Between a gripper's bar and its arm flange, 75 mm above, a post must carry the fingers and share one air supply, -80 to +100 kPa, between two outlets. From the post's axis, bar and flange each have 4.5 mm screw holes at x, y = (-7, -4) and (7, 4) and 3 mm dowels standing 4 mm proud at (-7.5, 4.5) and (7.5, -4.5), and the bar, 6 mm thick, also has a free 9 mm hole in the middle. M5 push-in fittings with 4 mm threads and 5 x 1 mm O-rings point along y, two outlets back to back at 14 mm above the bar and the inlet at 33 mm; round guides leave 30 mm of room along x, the moment is at most 0.8 N m, and the yearly need is 800.

Flat bar of 22 x 16 mm covers both hole patterns, and at 0.8 N m it is stressed by less than 2 MPa. I mill it from 6061.

One 4.2 mm gallery, drilled 33 mm up from the bar end, meets all three ports, so no separate tee is needed. An M5 cap screw on an O-ring closes its mouth, with its head in the bar's 9 mm hole. A 5.2 mm throat, 2.5 mm deep, clears the thread's run-out under that head. An 8 mm screw ends 3.9 mm short of the outlet bores.

Each port has 4.7 mm of thread, down to 5.5 mm from the face, and over it a recess 0.8 mm deep, which squeezes the 1 mm cord by a fifth.

Each end has two M4 threads, 8 mm deep, and takes the first dowel in a 3.03 mm hole. The second enters a slot that points at the first, so small errors in their spacing can't jam the joint.

CAD program (FreeCAD, mm):

```python
"""Manifold post."""

import math
import FreeCAD as App
import Part
from FreeCAD import Vector

PORT_D = 5
PORT_CORE = 4.2
THROAT_D = 5.2
SEAL_DEPTH = 0.8
RECESS_D = 7.4
BREAK = 0.3  # lead-ins and broken edges
POST_L, POST_W, POST_H = 22, 16, 75
POST_SCREWS, POST_DOWELS = [(-7, -4), (7, 4)], [(-7.5, 4.5), (7.5, -4.5)]  # x, y, at each end of the post
POST_SCREW_D = 4
POST_CORE = 3.3
POST_THREAD = 8
POST_DRILLED = 11
POST_DOWEL_CORE = 2.8
LOCATOR_D, LOCATOR_DEPTH, LOCATOR_DRILLED = 3.03, 4.5, 5.5  # the post's hole for the first of them
LOCATOR_SLOT_L, LOCATOR_SLOT_W = 4, 3.06  # and its slot for the second, which takes it at the lower limit too
OUTLET_AT, INLET_AT, PORT_THREAD, PORT_DRILLED = 14, 33, 5.5, 9  # up the post, and into it
GALLERY_THREAD = 10
GALLERY_THROAT = 2.5  # clears the run-out under the head of the ISO 4762 screw, which is tightened to 1 N m


def bore(diameter, depth, at, out):
    """A cylinder that goes into the post from a point on its surface, where out points away from it."""
    return Part.makeCylinder(diameter / 2, depth, at - out * depth, out)


def locator_slot(z=0):
    """The slot for the second dowel, which points at the first."""
    x, y = POST_DOWELS[1]
    r = LOCATOR_SLOT_W / 2
    h = LOCATOR_SLOT_L / 2 - r
    wire = Part.Wire([
        Part.LineSegment(Vector(-h, -r, 0), Vector(h, -r, 0)).toShape(),
        Part.Arc(Vector(h, -r, 0), Vector(h + r, 0, 0), Vector(h, r, 0)).toShape(),
        Part.LineSegment(Vector(h, r, 0), Vector(-h, r, 0)).toShape(),
        Part.Arc(Vector(-h, r, 0), Vector(-h - r, 0, 0), Vector(-h, -r, 0)).toShape(),
    ])
    face = Part.Face(wire)
    face.rotate(Vector(0, 0, 0), Vector(0, 0, 1), math.degrees(math.atan2(y, x)))
    face.translate(Vector(x, y, z))
    return face


post = Part.makeBox(POST_L, POST_W, POST_H, Vector(-POST_L / 2, -POST_W / 2, 0))
for z, way in ((0, -1), (POST_H, 1)):
    out = Vector(0, 0, way)
    for x, y in POST_SCREWS:
        post = post.cut(bore(POST_SCREW_D, POST_THREAD, Vector(x, y, z), out))
        post = post.cut(bore(POST_CORE, POST_DRILLED, Vector(x, y, z), out))
    at = Vector(*POST_DOWELS[0], z)
    post = post.cut(bore(LOCATOR_D, LOCATOR_DEPTH, at, out))
    post = post.cut(Part.makeCone(LOCATOR_D / 2, LOCATOR_D / 2 + BREAK, BREAK, at - out * BREAK, out))
    post = post.cut(bore(POST_DOWEL_CORE, LOCATOR_DRILLED, at, out))
    post = post.cut(locator_slot(z).extrude(out * -LOCATOR_DEPTH))
    # the mouth of the slot
    at = Vector(*POST_DOWELS[1], z)
    mouth = [
        e for e in post.Edges
        if abs(e.CenterOfMass.z - z) < 1e-4 and (e.CenterOfMass - at).Length < LOCATOR_SLOT_L / 2
    ]
    post = post.makeChamfer(BREAK, mouth)

# the gallery, closed by a screw on an O-ring
for diameter, depth in (
    (PORT_CORE, INLET_AT),
    (PORT_D, GALLERY_THREAD),
    (THROAT_D, GALLERY_THROAT),
    (RECESS_D, SEAL_DEPTH),
):
    post = post.cut(Part.makeCylinder(diameter / 2, depth))

# the two outlets meet in the gallery, so one core goes through for both
post = post.cut(bore(PORT_CORE, POST_W, Vector(0, POST_W / 2, OUTLET_AT), Vector(0, 1, 0)))
post = post.cut(bore(PORT_CORE, PORT_DRILLED, Vector(0, POST_W / 2, INLET_AT), Vector(0, 1, 0)))
for way, z in ((-1, OUTLET_AT), (1, OUTLET_AT), (1, INLET_AT)):
    at, out = Vector(0, way * POST_W / 2, z), Vector(0, way, 0)
    post = post.cut(bore(PORT_D, PORT_THREAD, at, out))
    post = post.cut(bore(RECESS_D, SEAL_DEPTH, at, out))

result = post
Part.show(result)
```
